A gripper hangs on four vertical rods and can yield upward by 35 mm against springs. Design the guide for one rod; we need 80 a year.

Zero is the underside of the block that holds the guide. The block is 36 high with a 28 hole. Below it, the gripper's frame lies at −150 when hanging. The rod's foot, 28 in diameter, stands 8 above the frame and should meet your piece at the end of the yield. The ground rod is 19.90 and runs in bought liners, 20 × 23 × 20 long. The spring is 40 outside and 32 inside, 133 long as fitted.

A push of up to 5 kN can act 386 off the gripper's axis, shared by the four guides. With friction of 0.1 they must not jam. Dry, dusty air.

Jamming decides the length. With friction of 0.1, liners closer than 2 × 0.1 × 386 = 77 mm would lock. The bush therefore runs on down inside the spring, from 35 above zero to 107 below, with a liner at each end. Their middles are 122 apart, and friction takes 63 % of the push.

The lower end also makes the stop: the rod's foot, at −142, meets it after exactly 35.

The bush is turned in 7075-T6 with a 23 bore for the liners. The upper part is 28.06, pressed into the 28 hole. A collar, 50 wide at the block and 40 at the spring, is 17 high and leaves the spring its 133. The 30 mm tube clears the spring by 1 all round.

Each liner sees 5 kN × 386 / 122 / 4 = 4 kN. Acting 80 below the collar, it bends the tube to about 180 MPa, which 6061, with a yield strength near 270, would still bear.

The upper part is weaker. Where it enters the block the lever is 97 and the section only 28.06 over 23, which gives about 320 MPa; the collar isn't clamped to the block, so its help can't be counted on. In 6061 the bush would be some 20 % over its yield strength there and could stay bent after a full push. That decides the alloy: 7075-T6 has a yield strength near 500. It is about as stiff as 6061, so the press fits are the same.

The model, in build123d:

```python
"""Spring bush, in 7075-T6: 6061 would yield where it enters the block."""

from functools import cache
from build123d import *

YIELD = 35
BRACKET_T = 15
BUSH_BLOCK = (100, 345, 36)
BUSH_GRIP = 0.03
BUSH_D = 28
BUSH_FLANGE = (50, 17)
ROD_FOOT = (28, 8)
BUSH_TUBE_D = 30
LINER_D = 23
SPRING_D = 40
TRAY_BOTTOM = -213
TRAY_T = 12
BUSH_Z = -BRACKET_T - BUSH_BLOCK[2]
SPRING_L = BUSH_Z - BUSH_FLANGE[1] - TRAY_BOTTOM - TRAY_T
BUSH_ENDS = (ROD_FOOT[1] + YIELD - SPRING_L - BUSH_FLANGE[1], BUSH_BLOCK[2] - 1)


def outline(*corners):
    """A polygon; a corner (u, v, r) is rounded."""
    with BuildSketch() as sketch:
        turning = sum(a[0] * b[1] - b[0] * a[1] for a, b in zip(corners, corners[1:] + corners[:1]))
        Polygon(*[c[:2] for c in corners[::1 if turning > 0 else -1]], align=None)
        for u, v, r in (c for c in corners if len(c) > 2 and c[2]):
            fillet(sketch.vertices().sort_by_distance((u, v, 0))[0], r)
    return sketch.sketch


def turned(profile):
    """Revolves the profile (radius, z) about z."""
    revolve(Plane.XZ * outline(*profile), Axis.Z)


@cache
def make_spring_bush():
    """Its collar, under z = 0, seats the spring."""
    r, tube, bore_r, (collar_d, collar_h), (low, high) = BUSH_D / 2 + BUSH_GRIP, BUSH_TUBE_D / 2, LINER_D / 2, BUSH_FLANGE, BUSH_ENDS
    with BuildPart() as piece:
        turned([(bore_r, low), (tube - 1, low), (tube, low + 1), (tube, -collar_h), (SPRING_D / 2, -collar_h), (collar_d / 2, -3), (collar_d / 2, 0),
                (r, 0), (r, high - 1), (r - 0.5, high), (bore_r, high)])
    return piece.part


result = make_spring_bush()
```
